- Task: turns the input of a small hollow reducer, the one that rolls a robot's forearm.
- Datum: the end face of the input shaft; plus is away from the reducer.
- Shaft: 32 mm across, bore 19, with six M3 threads 5.5 mm deep on a 25.5 mm circle.
- The reducer's fixed housing starts at -7.
- Belt: HTD 3M, 6 mm wide, centred at -1. It comes from a flanged motor pulley of 30 teeth that leaves it 8 mm to wander in. The speed must drop by 1.5.
- A cable sleeve of 17.5 mm runs through the centre and ends at +11.5. It turns much more slowly and must not be touched.
- Up to 0.7 N m at 3,060 rpm.
- Clean and dry inside a casting.
- Yearly need: 300.

The belt's plane lies behind the end of the shaft, so the pulley has to reach back over it like a cap. A pilot bore of 32 mm goes 6 mm deep over the shaft, and a 4 mm web lies on its end. That makes the pulley 10 mm wide and centred on the belt, more than the 8 mm that the belt can use. It stops 1 mm short of the housing.

Thirty teeth times 1.5 gives 45, an outside diameter of 42.2 mm. Under the grooves, 3.8 mm of metal remains over the pilot.

Six M3 x 8 screws pass the web and take 4 mm of thread. Their heads stand on the flat outer face and end at +7, well before the sleeve's mouth. The bore of 19 mm leaves 0.75 round the sleeve.

The belt pulls 0.7 / 0.0215 = 33 N at most, which is light work for 6061. The part is turned, toothed over its whole width in one clamping, and anodised against wear.

The part in FreeCAD (millimetres):

```python
"""Pulley 45. Here z = 0 is the seat of the reducer's flange: the end of the input shaft, the brief's datum, lies at z = -35.5, and the brief's plus is -z."""

import FreeCAD as App
import Part
from FreeCAD import Vector
from math import acos, copysign, cos, degrees, pi, radians, sin

CLEARANCE = {3: 3.4, 4: 4.5, 5: 5.5, 6: 6.6, 8: 9, 10: 11}
INPUT_SCREWS = 6
pitch, land = 3, 0.38
groove, groove_r, tip_r = 1.28, 0.95, 0.3  # the pulley's groove: depth and both radii
TOOTH_STOCK = 1.5  # on a pulley's turned blank, so that the grooves' bottoms are drilled in full metal
teeth, width, middle = 45, 10, -34.5  # width and middle of the reducer's pulley, from its seat
pilot, end, bore, in_pcd = 32, 35.5, 19, 25.5  # end: of the input shaft
m, grip = 3, 4  # grip: of the screws
chamfer = 0.3


def polar(r, angle):
    return Vector(r * cos(radians(angle)), r * sin(radians(angle)), 0)


def circle_of(pcd, count):
    return [polar(pcd / 2, 360 * k / count) for k in range(count)]


def turned(profile):
    """A body of revolution about Z from its corners (r, z)."""
    points = [Vector(r, 0, z) for r, z in profile]
    face = Part.Face(Part.makePolygon(points + points[:1]))
    return face.revolve(Vector(0, 0, 0), Vector(0, 0, 1), 360)


def arch(centre, r, start, end, toward):
    """The arc of that circle from start to end whose middle lies on the side toward."""
    across = (end - start).cross(Vector(0, 0, 1))
    across.normalize()
    return Part.Arc(start, centre + across * copysign(r, across.dot(toward)), end).toShape()


def land_angle(tip):
    """From a groove's middle to where its tip radius runs into the outside diameter."""
    bottom, corner = tip - groove + groove_r, tip - tip_r
    return degrees(acos((bottom**2 + corner**2 - (groove_r + tip_r) ** 2) / (2 * bottom * corner)))


def toothed(tip):
    """A pulley's HTD outline, the first groove on X: each round bottom runs through two tip radii into the outside diameter."""
    angle = land_angle(tip)
    bottom = Vector(tip - groove + groove_r, 0, 0)
    corners = [polar(tip - tip_r, side * angle) for side in (-1, 1)]
    lands = [polar(tip, side * angle) for side in (-1, 1)]
    flanks = [bottom + (centre - bottom) * (groove_r / (groove_r + tip_r)) for centre in corners]
    edges = [
        arch(corners[0], tip_r, lands[0], flanks[0], bottom),
        arch(bottom, groove_r, flanks[0], flanks[1], bottom * -1),
        arch(corners[1], tip_r, flanks[1], lands[1], bottom),
        arch(Vector(0, 0, 0), tip, lands[1], polar(tip, 360 / teeth - angle), bottom),
    ]
    outline = [edge.rotated(Vector(0, 0, 0), Vector(0, 0, 1), 360 * k / teeth) for k in range(teeth) for edge in edges]
    return Part.Face(Part.Wire(outline))


tip = teeth * pitch / (2 * pi) - land
low, high = middle - width / 2, middle + width / 2
blank_r, pilot_r, bore_r = round(tip + TOOTH_STOCK, 1), pilot / 2 + 0.01, bore / 2

# The turned blank.
blank = turned([
    (bore_r + chamfer, low),
    (blank_r, low),
    (blank_r, high),
    (pilot_r + chamfer, high),
    (pilot_r, high - chamfer),
    (pilot_r, -end),
    (bore_r + chamfer, -end),
    (bore_r, -end - chamfer),
    (bore_r, low + chamfer),
])

outline = toothed(tip)
outline.translate(Vector(0, 0, low))
wheel = blank.common(outline.extrude(Vector(0, 0, width)))

screws = [Part.makeCylinder(CLEARANCE[m] / 2, grip, spot + Vector(0, 0, -end - grip)) for spot in circle_of(in_pcd, INPUT_SCREWS)]

result = wheel.cut(screws)
Part.show(result)
```
